Twelve 30 mL reagent bottles stand in a bay in the middle of an instrument's deck, and a removable tray under them has to hold at least 100 mL of spilt acid, base or feed. The datum is the bay's floor on its centreline, with y measured from the instrument's front. The side walls are at x = ±53 and the back wall at y = 218; the front is open from y = 15. Sloping eaves on these three walls lead deck spills inward. They drip at x = ±48 and y = 213, and their lowest edge is 43.5 above the floor. The bottle rack's underside is 22 above the floor; it lifts out before the tray is drawn forward for emptying. One goes into each of 60 instruments a year.

A tray folded from sheet has corners to weld or seal, and a mould isn't worth its price for 60 a year. Printed in PA12 powder, the tray is one seamless piece. It is then sealed and painted, because the printed surface is slightly porous and strong acid attacks nylon.

It is 105 mm wide and 195.5 mm long, which leaves 0.5 mm to the walls at both sides and the back. Three walls rise 43 mm, just under the eaves. With 1.5 mm walls, the eaves' drips fall 3 mm inside the rim.

The front has only an 8 mm lip, so the bottles stay visible. That lip sets the capacity: 102 x 192.5 x 6.5 mm, or about 128 mL. This is more than four full bottles. The upright corners have a 3 mm radius outside and 1.5 mm inside, for wiping out.

CAD program (CadQuery, mm):

```python
"""Bay liner. A seamless drip tray that slides in under the deck's eaves, up to the bay's back wall.
Here y = 0 is the tray's front, which stands 22 behind the instrument's front; z = 0 is the bay's floor."""

import cadquery as cq

BAY_HALF = 53
BAY_BACK = 218
LINER_T, LINER_FRONT, LINER_H, BAY_PLAY = 1.5, 22, 43, 0.5
LINER_LIP, LINER_R = 8, 3  # the tray holds 128 mL, more than four bottles
UP = (True, True, False)


half, back = BAY_HALF - BAY_PLAY, BAY_BACK - BAY_PLAY - LINER_FRONT
cavity = (
    cq.Workplane("XY", origin=(0, back / 2, LINER_T))
    .box(2 * (half - LINER_T), back - 2 * LINER_T, LINER_H, centered=UP)
    .edges("|Z")
    .fillet(LINER_R - LINER_T)
)
front = cq.Workplane("XY", origin=(0, 0, LINER_LIP)).box(2 * BAY_HALF, 2 * LINER_R, LINER_H, centered=UP)
liner = (
    cq.Workplane("XY", origin=(0, back / 2, 0))
    .box(2 * half, back, LINER_H, centered=UP)
    .edges("|Z")
    .fillet(LINER_R)
    .cut(cavity)
    .cut(front)  # the front is open above its lip
)

result = liner
```
